Below the thin cap on which a vehicle's camera mast stands, something has to carry the mast's load on down to the tray's floor; 100 a year are needed. With x from the vehicle's centreline and heights from the ground, the cap's underside is at 598.8 mm and the floor rises outward from 452 mm at x 482 to 477 mm at x 602, while a rim along the tray's side starts at x 605; the mast above is a three-sided sheet section 136 mm wide from x 482 and 36 mm deep, open to the front, and the camera's lead comes down 22 mm ahead of its back face. A push of 200 N in any direction may act at the mast's top, 905 mm up, outdoors.

I continue the mast's own section: a channel 120 mm wide and 36 mm deep, its back and inner side in line with the mast's. Forces in these two then run straight through the cap. The mast's outer side, at x 618, stands 16 mm outside the channel's, so its share crosses through the cap to the channel and the rim. The width ends at x 602, 3 mm short of the rim.

At the foot the push gives 200 N × 453 mm = 91 N m. Fore and aft, the channel's weak way, its modulus is about 1,100 mm³, so 1.5 mm S355 bears 82 MPa.

It is laser cut and bent twice, then welded to cap and floor and painted. The lower edge is cut half a degree steeper than the floor, and runs level under the two bends. Along the back this leaves a gap that grows from nothing beside the inner bend to about 1 mm at the outer one, and the inner side stands about 1 mm off the floor; the weld fills both. The open front lets the camera's lead come down inside the channel and turn off to the hull.

The model, in FreeCAD:

```python
"""Mast stay."""

import math
import FreeCAD as App
import Part
from FreeCAD import Vector


def tan(a):
    return math.tan(math.radians(a))


THIN = 1.2
SHEET = 1.5
BEND_R = 2.5
HULL_W = 720
WALL_X = HULL_W / 2
TRAY_W, RIM_Z, RIM_W, WING_Z, WING_ANGLE = 1260, 600, 25, 426, 12
TRAY_X = TRAY_W / 2
CAP_Z = RIM_Z - THIN
MAST_X = 550
MAST_W = 136
MAST_D = 36


def wing_z(x):
    """The upper face of a tray side's sloping wing."""
    return WING_Z + (x - WALL_X) * tan(WING_ANGLE)


def bent_block(x0, x1, y0, y1, z0, z1, r):
    """A block with its two upright edges at y0 rounded."""
    block = Part.makeBox(x1 - x0, y1 - y0, z1 - z0, Vector(x0, y0, z0))
    bends = [e for e in block.Edges
             if e.BoundBox.ZLength > 1 and abs(e.CenterOfMass.y - y0) < 1e-4]
    return block.makeFillet(r, bends)


def outline(*corners):
    """A face in the XZ plane, from its (x, z) corners."""
    points = [Vector(x, 0, z) for x, z in corners]
    return Part.Face(Part.makePolygon(points + points[:1]))


zone, a, b = BEND_R + SHEET, MAST_X - MAST_W / 2, TRAY_X - RIM_W - 3
low, high = wing_z(a + zone + 1), wing_z(b)

outer = bent_block(a, b, 0, MAST_D, low, CAP_Z, BEND_R + SHEET)
inner = bent_block(a + SHEET, b - SHEET, SHEET, MAST_D + 1, low - 1, CAP_Z + 1, BEND_R)
stay = outer.cut(inner)

wing = outline((a + zone + 1, low), (b, low), (b, high), (b - zone - 1, high))
wing.translate(Vector(0, -MAST_D, 0))
stay = stay.cut(wing.extrude(Vector(0, 2 * MAST_D, 0)))

result = stay.removeSplitter()
Part.show(result)
```
